In our heat sealer, a motor's lead screw moves the press head up and down by two guide rods. The yoke on top joins the screw's nut to these rods. Datum: the screw's axis, with the yoke's underside at z 0.

The rods are 10 mm thick, stand at y ±44 and end at z 0. They run in ball bushes, so the yoke must not force them out of line. The nut has a 10.2 mm barrel that enters from below, a 22 mm flange and four M3 threads on a 16 mm circle.

The nut pulls down with up to 260 N, shared by both rods. At the end of its 73 mm stroke, the yoke lands on the bushes' flanges, 40 mm across and round the rods.

At the top, an inductive switch, 8 mm across, must see the yoke's edge. Its face is at x +33, its centre at z 9, and it sees metal within 2 mm. It must lose the yoke within the first 3 mm down.

Room: x ±51, y ±70. Quantity: 300 a year.

The yoke is a short beam with a rod at each end and the pull in the middle. I laser-cut it from 10 mm aluminium 6061-T6, drill it and anodise it.

It is 64 × 112 mm. The width brings its edge to 1 mm from the switch. The 10 mm thickness puts its top only 1 mm above the switch's centre, so the switch soon loses it on the way down. The length leaves 12 mm beyond each rod's centre, and the ends land on the bush flanges.

Bending is worst across the middle, where the nut's bore and two screw holes leave 46.8 mm of width: 260 × 88 / 4 / (46.8 × 10² / 6) = 7 MPa. That is small for this alloy.

The rods are held by M5 screws through 5.5 mm holes. The 0.25 mm of play all round lets each rod settle in its bush before the screw is tightened. The nut likewise has 0.1 mm of play round its barrel, in a 10.4 mm bore.

The part in CadQuery (millimetres):

```python
"""Yoke."""

import cadquery as cq

THICK = 10
CLEAR = {3: 3.4, 4: 4.5, 5: 5.5}
NUT_HOLES = 16
NUT_BARREL = 10.2
ROD_Y = (-44, 44)
YOKE_W = 64
YOKE_L = 112

yoke = (
    cq.Workplane("XY")
    .box(YOKE_W, YOKE_L, THICK, centered=(True, True, False))
    .edges("|Z")
    .fillet(8)
    .faces(">Z")
    .workplane(origin=(0, 0, 0))
    .hole(NUT_BARREL + 0.2)
    .polarArray(NUT_HOLES / 2, 0, 360, 4)
    .hole(CLEAR[3])
    .pushPoints([(0, y) for y in ROD_Y])
    .hole(CLEAR[5])
)

result = yoke
```
